Design the threaded fitting for a soft suction cup that lifts panels. The cup's neck is moulded round it. Heights are measured down from the fitting's top face.

- From above comes a G1/4 stud to ISO 228-1, 12 mm long. It seals on the top face with either a profile seal 16.5 mm across or a flat ring of 14 × 18 mm.
- The soft neck is 25 mm in outside diameter. It begins at 4.5 mm and ends at 19 mm, with an air hole of 15 mm below the fitting, whose edge the foot must cover.
- The cup pulls down with up to 90 N.
- Operators tighten the joint with a spanner on the part above the neck; nothing may slip round.
- Vacuum is drawn through the fitting, so the stud must not close it.
- 20,000 a year are needed.

The seals set the head. Hexagon bar of 18 mm, chamfered at 30 degrees, leaves a round face 17.6 mm across. It carries the 16.5 mm seal fully and the 18 mm ring all but 0.2 mm at its rim.

The hexagon is 6.5 mm long: 4.5 mm stands free for the spanner, and 2 mm is buried, where its flats stop the fitting turning. Below it a round shank of 17.5 mm leaves an even 3.75 mm of soft wall.

Two grooves, 2 mm wide and 1.25 mm deep, hold against pulling. Their flanks add up to 128 mm², so 90 N presses the soft neck with 0.7 N/mm². They leave only 0.9 mm of metal outside the thread, the thinnest place, which is one reason for brass over plastic.

The thread runs through all 16 mm and is countersunk at both ends, so a 12 mm stud can't block the air. C360 brass is turned, drilled and tapped from bar with little effort.

The model, in build123d:

```python
"""Large insert."""

import math
from typing import NamedTuple
from build123d import *

class Insert(NamedTuple):
    """Sizes of one brass insert: diameters, and depths below its top face."""

    flats: float
    crest: float  # the corners of the hexagon are turned down to it; 0 where they stay sharp
    edge: float  # radius round the top of a turned head; a sharp hexagon is chamfered
    proud: float  # how far it stands out of the vinyl
    hexagon: float  # its length; below it the insert is round
    shank: float
    length: float
    thread: float
    pitch: float
    tap_drill: float
    mouth: float  # of the countersink
    groove: float
    groove_width: float
    groove_depths: tuple  # to the upper flank of each groove


INSERT_LARGE = Insert(flats=18, crest=0, edge=0, proud=4.5, hexagon=6.5, shank=17.5, length=16, thread=13.16, pitch=1.337, tap_drill=11.8,
                      mouth=13.6, groove=15, groove_width=2, groove_depths=(7.5, 11.5))
HEX_CHAMFER = 30  # degrees from the end face
HEX_FACE = 0.98  # the round end face, on which the stud's washer seals, as a share of the flats
FOOT_CHAMFER = 0.3


def turned_head(insert):
    """What the lathe leaves of the hexagon's corners: a crest with a rounded edge, or a chamfer."""
    with BuildPart() as head:
        with BuildSketch():
            Circle((insert.crest or 2 * insert.flats) / 2)
        extrude(amount=-insert.hexagon)
        if insert.crest:
            fillet(head.edges().sort_by(Axis.Z)[-1], insert.edge)
        else:
            face = HEX_FACE * insert.flats / 2
            with BuildSketch(Plane.XZ):
                Polygon((face, 0), (insert.flats, -(insert.flats - face) * math.tan(math.radians(HEX_CHAMFER))), (insert.flats, 0), align=None)
            revolve(axis=Axis.Z, mode=Mode.SUBTRACT)
    return head.part


def insert_outside(insert):
    """A hexagon head below z = 0, with a round shank and anchor grooves where it is buried."""
    with BuildPart() as blank:
        with BuildSketch():
            RegularPolygon(insert.flats / 2, 6, major_radius=False)
        extrude(amount=-insert.hexagon)
        add(turned_head(insert), mode=Mode.INTERSECT)
        with BuildSketch(Plane.XY.offset(-insert.hexagon)):
            Circle(insert.shank / 2)
        extrude(amount=insert.hexagon - insert.length)
        chamfer(blank.edges().sort_by(Axis.Z)[0], FOOT_CHAMFER)
        with BuildSketch(Plane.XZ):
            with Locations(*[(insert.groove / 2, -depth) for depth in insert.groove_depths]):
                Rectangle(insert.shank, insert.groove_width, align=(Align.MIN, Align.MAX))
        revolve(axis=Axis.Z, mode=Mode.SUBTRACT)
    return blank.part


insert = INSERT_LARGE

with BuildPart() as fitting:
    add(insert_outside(insert))
    with Locations(Plane.XY, -Plane.XY.offset(-insert.length)):
        CounterSinkHole(insert.thread / 2, insert.mouth / 2, counter_sink_angle=90)

result = fitting.part
```
